- The front end of a drone's fuselage: it carries the motor and lets in cooling air.
- Datum: the spinner's front on the thrust line; x aft, mm.
- In front: a turning spinner, 77 across, ends at x 19. Behind, at x 97, the fuselage is about 113 wide, 59 above and 78 below the line.
- Motor: 50 across, 60 long, front face at x 27, four M4 on a 30 circle. Its screws pass a 60 × 2 metal disc at x 20 and four 8 × 5 metal spacers.
- Side panels 1.5 thick, with the same air slots, run forward over its flanks.
- A 4 mm battery tray starts at x 97, underside 39 below the line. Air passes aft above and below it, the motor's three leads below.
- The top hatch has an M4 screw at x 107.
- Two 2.2 × 6.5 tapping screws sit in the cowl's rim at x 24, 58° either side of the top.
- Load: 3 N·m of motor torque; 9 g on 0.6 kg at launch.
- 40 a year.

The shape goes from a round face to a deep, flat-sided section, with slots, rebates and lugs. At 40 a year, nylon powder printing makes it in one piece without a mould.

The wall is 3.2 mm, since the motor hangs from it. The front wall is 5 mm thick, as long as the spacers: the motor's screws clamp metal on metal, and the nylon can't creep from under them. Torque puts only 3,000 / 15 / 4 = 50 N on each spacer.

Air enters by two 3.5 mm slots in each flank and four 8 mm holes in the face, each about half covered by the motor behind it, and leaves through a 68 × 94 mm opening at the back, where the leads pass too. The 4 mm frame round that opening keeps the rear edge in shape.

Rebates 1.6 mm deep, half the wall, take the side panels and their glue, so they end flush. Two tongues reach 6 mm aft under the tray for bonding, and a lug on top holds the hatch screw's insert.

CAD program (build123d, mm):

```python
"""Nose cowl."""

import math
from bisect import bisect
from itertools import accumulate
from build123d import *

SIDES = (-1, 1)  # left, right
GLUE = 0.18  # bond line
HALF_W = 68
SIDE_R = 790
HULL = [(20, -39, 0, 0, 39, 2), (30, -47, -9, -5, 42, 2.05), (52, -61, -30, 16, 48, 2.15), (76, -71, -45, 32, 55, 2.3), (97, -78, -55, 38, 59, 2.4), (134, -87, -66, 42, 65, 2.5), (173, -93, -70, 44, 68, 2.6),
        (252, -98, -72, 47, 73, 2.6), (334, -99, -72, 48, 76, 2.6), (450, -99, -72, 49, 77, 2.6), (790, -99, -72, 49, 80, 2.6), (835, -97, -70, 49, 80, 2.6), (987, -76, -50, 49, 80, 2.6),
        (1140, -54, -29, 49, 80, 2.6), (1316, -33, -10, 55, 81, 2.5), (1620, -3, 17, 58, 78, 2.4), (1900, 26, 42, 61, 76, 2.3), (1940, 30, 45, 61, 76, 2.3)]
WIDTHS = [(232, HALF_W), (800, HALF_W), (1140, 55), (1316, 44), (1620, 30), (1940, 19)]
KEEL_DRAFT = 0.07
COWL_X = 20
PANEL_X = 30
BAY_X = 97
WING_X = 470
FLAT_X = WIDTHS[0][0]
SHELL = 1.5
COWL_WALL = 3.2
SEAM = 0.4
BAND_X, INLET = 76, (38, 72, -10, 4)
TRAY_T = 4
BATTERY_TRAY_Z = -39
COWL_SCREW_AT = (24, 58, 39.2)  # station, angle from the crown, radius of its seat
HATCH_SCREWS = (107, 460)
MOTOR_X = 27
MOTOR_PCD = 30
FIREWALL = (60, 2)
MOTOR_SPACER = (8, 4.3, 5)


def sin(a):
    return math.sin(math.radians(a))


def cos(a):
    return math.cos(math.radians(a))


def tan(a):
    return math.tan(math.radians(a))


def steps(a, b, count):
    return [a + (b - a) * k / count for k in range(count + 1)]


def blend(rows, x):
    """The row at x, on curves that pass through the given rows and never overshoot them."""
    k = min(max(bisect([r[0] for r in rows], x) - 1, 0), len(rows) - 2)
    h = rows[k + 1][0] - rows[k][0]
    t, out = (x - rows[k][0]) / h, []
    for i in range(1, len(rows[0])):
        rates = [(b[i] - a[i]) / (b[0] - a[0]) for a, b in zip(rows, rows[1:])]
        slopes = [rates[0], *(2 * p * q / (p + q) if p * q > 0 else 0 for p, q in zip(rates, rates[1:])), rates[-1]]
        out.append((1 + 2 * t) * (1 - t) ** 2 * rows[k][i] + t * (1 - t) ** 2 * h * slopes[k] + t * t * (3 - 2 * t) * rows[k + 1][i] + t * t * (t - 1) * h * slopes[k + 1])
    return out


def outline(corners):
    """A face in XY through corners (x, y) or (x, y, radius)."""
    if sum(a[0] * b[1] - a[1] * b[0] for a, b in zip(corners, [*corners[1:], corners[0]])) < 0:
        corners = corners[::-1]
    turns = []
    for a, b, c in zip([corners[-1], *corners], corners, [*corners[1:], corners[0]]):
        at = Vector(*b[:2])
        back, on = (Vector(*a[:2]) - at).normalized(), (Vector(*c[:2]) - at).normalized()
        r, half = (b[2] if len(b) > 2 else 0), back.get_angle(on) / 2
        turns.append([at + back * (r / tan(half)), at + (back + on).normalized() * (r / sin(half) - r), at + on * (r / tan(half))] if r else [at])
    edges = []
    for turn, following in zip(turns, [*turns[1:], turns[0]]):
        edges += [Edge.make_three_point_arc(*turn)] if len(turn) > 1 else []
        edges += [Edge.make_line(turn[-1], following[0])] if (turn[-1] - following[0]).length > 1e-6 else []
    return Face(Wire(edges))


def spline(points):
    return Edge.make_spline([Vector(p) for p in points], parameters=list(range(len(points))))


def closed(*parts):
    """A wire through curves and points in turn, with straight lines between them."""
    edges, ends = [], [(p @ 0, p @ 1) if isinstance(p, Edge) else (Vector(p), Vector(p)) for p in parts]
    for part, (_, end), (start, _) in zip(parts, ends, [*ends[1:], ends[0]]):
        edges += [part] if isinstance(part, Edge) else []
        edges += [Edge.make_line(end, start)] if (end - start).length > 1e-6 else []
    return Wire(edges)


def flat(wire):
    """The face in a wire that lies in XY, looking up."""
    face = Face(wire)
    return face if face.normal_at().Z > 0 else -face


def rod(a, b, d):
    a, b = Vector(a), Vector(b)
    return Solid.make_cylinder(d / 2, (b - a).length, Plane(a, z_dir=b - a))


def boss(x, y, z0, z1, d):
    return rod((x, y, z0), (x, y, z1), d)


def slab(x0, x1, y0, y1, z0, z1):
    return Solid.make_box(abs(x1 - x0), abs(y1 - y0), abs(z1 - z0), Plane((min(x0, x1), min(y0, y1), min(z0, z1))))


def prism(face, place, depth):
    """A face of XY, laid at place and drawn out along its z."""
    return place * Solid.extrude(face, (0, 0, depth))


def upright(y, thickness):
    """Stands a flat piece on edge, fore and aft, with its middle at y."""
    return Pos(0, y + thickness / 2, 0) * Rot(90, 0, 0)


def athwart(x):
    """Stands a flat piece across the fuselage, with its front face at x."""
    return Location(Plane.YZ.offset(x))


def swung(point, angle):
    return point[0] * cos(angle) - point[1] * sin(angle), point[0] * sin(angle) + point[1] * cos(angle)


def half_width(x):
    return HALF_W - SIDE_R + math.sqrt(SIDE_R**2 - (FLAT_X - x) ** 2) if x < FLAT_X else blend(WIDTHS, x)[0]


def hull(x):
    """Half width, keel, foot and top of the flat side, crown and fullness of the fuselage at x."""
    return half_width(x), *blend(HULL, x)


def contour(row, part, inset=0.0, count=14):
    """Points (y, z) at even steps up the right side: round the "keel", over the "roof", from the keel to the deck ("side"), or "all"."""
    half, keel, foot, top, crown, full = row
    half, lean = half - inset, KEEL_DRAFT * min((full - 2) / 0.3, 1)
    quarter = [(sin(a) ** (2 / full), max(cos(a), 0) ** (2 / full)) for a in steps(0, 90, 120)]
    low = [(half * y, foot - z * (foot - keel - inset - lean * half * y)) for y, z in quarter]
    high = [(half * y, top + z * (crown - inset - top - lean * half * y)) for y, z in quarter[::-1]]
    fine = {"keel": low, "roof": high, "side": [*low, high[0]], "all": low + high}[part]
    run = [0, *accumulate(math.dist(a, b) for a, b in zip(fine, fine[1:]))]
    spots = [(bisect(run, s) - 1, s) for s in steps(0, run[-1], count)[1:-1]]
    return [fine[0], *(tuple(a + (b - a) * (s - run[i]) / (run[i + 1] - run[i]) for a, b in zip(fine[i], fine[i + 1])) for i, s in spots), fine[-1]]


def ring(x, inset=0.0, row=None):
    """The fuselage's whole section at x."""
    points = contour(row or hull(x), "all", inset, 24)
    return closed(spline([(x, y, z) for y, z in points]), spline([(x, -y, z) for y, z in points[::-1]]))


def side_outline(grow=0.0, end=WING_X):
    """The pointed outline of a nose side panel, in (x, z)."""
    stations = [PANEL_X + (WING_X - PANEL_X) * t * t for t in steps(0, 1, 22)]
    low, high = ([(x - grow * (1 - k / 22), hull(x)[i] + way * grow) for k, x in enumerate(stations)] for i, way in ((2, -1), (3, 1)))
    return flat(closed(spline(low), spline(high[::-1]))) & outline([(0, -200), (end, -200), (end, 200), (0, 200)])


def side_band(side, outer, inner):
    """What lies between two depths under the nose's flat side."""
    def edge(depth):
        r, centre = SIDE_R - depth, HALF_W - SIDE_R
        return [(FLAT_X - r * sin(a), side * (centre + r * cos(a))) for a in (16, 8, 0)]
    a, b = edge(outer), edge(inner)
    wire = closed(Edge.make_three_point_arc(*a), (WING_X + 9, a[-1][1]), (WING_X + 9, b[-1][1]), Edge.make_three_point_arc(*b[::-1]))
    return prism(flat(wire), Pos(0, 0, -120), 240)


def inlet_faces():
    x0, x1, z0, z1 = INLET
    return [outline([(x0 + 3, z1 - 3.5, 1), (x1, z1 - 3.5, 1), (x1, z1, 1), (x0 + 6, z1, 1)]), outline([(x0, z0 + 2, 1), (x1, z0, 1), (x1, z0 + 3.5, 1), (x0 + 2, z0 + 5.5, 1)])]


MOTOR_HOLES = [swung((MOTOR_PCD / 2, 0), 45 + 90 * k) for k in range(4)]
MOTOR_VENTS = [swung((23, 0), 90 * k) for k in range(4)]
HATCH_LUG_Z = hull(HATCH_SCREWS[0])[4] - 8
COWL_SCREWS = [Pos(COWL_SCREW_AT[0], 0, 0) * Rot(-side * COWL_SCREW_AT[1], 0, 0) * Pos(0, 0, COWL_SCREW_AT[2]) for side in SIDES]

back = BAY_X - SEAM / 2
with BuildPart() as cowl:
    add(Solid.make_loft([ring(x) for x in steps(COWL_X, back, 9)]))
    add(Solid.make_loft([ring(x, COWL_WALL) for x in steps(MOTOR_X, back - 4, 8)]), mode=Mode.SUBTRACT)
    add(Solid.make_loft([ring(x, -1) for x in (BAND_X, BAND_X + 0.8)]) - Solid.make_loft([ring(x, 0.7) for x in (BAND_X - 0.2, BAND_X + 1)]) & slab(0, 200, -60, 60, 20, 99), mode=Mode.SUBTRACT)
    window = prism(side_outline(0.6, BAY_X + 5).face(), upright(0, 200), 200)
    for side in SIDES:
        add(window & side_band(side, -5, SHELL + GLUE / 2), mode=Mode.SUBTRACT)  # rebate for the side panel
        add([prism(face, upright(side * 45, 30), 30) for face in inlet_faces()], mode=Mode.SUBTRACT)
    add(prism(outline([(-34, -62, 14), (34, -62, 14), (34, 32, 14), (-34, 32, 14)]), athwart(back - 5), 6), mode=Mode.SUBTRACT)
    add(slab(back - 2, HATCH_SCREWS[0] + 7, -8, 8, HATCH_LUG_Z - 8, HATCH_LUG_Z))
    add(boss(HATCH_SCREWS[0], 0, HATCH_LUG_Z - 9, HATCH_LUG_Z, 5), mode=Mode.SUBTRACT)
    add(slab(back - 2, back + 6, -36, 36, BATTERY_TRAY_Z - 3, BATTERY_TRAY_Z - GLUE / 2) - slab(0, 200, -24, 24, -99, 0) + [slab(back - 4, back, side * 24, side * 44, BATTERY_TRAY_Z - 3, BATTERY_TRAY_Z + TRAY_T) for side in SIDES])
    add(rod((0, 0, 0), (COWL_X + FIREWALL[1], 0, 0), FIREWALL[0] + 0.5), mode=Mode.SUBTRACT)
    for places, d in (([(0, 0)], 14), (MOTOR_HOLES, MOTOR_SPACER[0] + 0.3), (MOTOR_VENTS, 8)):
        add([rod((0, y, z), (MOTOR_X + 1, y, z), d) for y, z in places], mode=Mode.SUBTRACT)
    add([seat * boss(0, 0, z, 5, d) for seat in COWL_SCREWS for z, d in ((0, 4.8), (-7.5, 1.7))], mode=Mode.SUBTRACT)

result = cowl.part
```
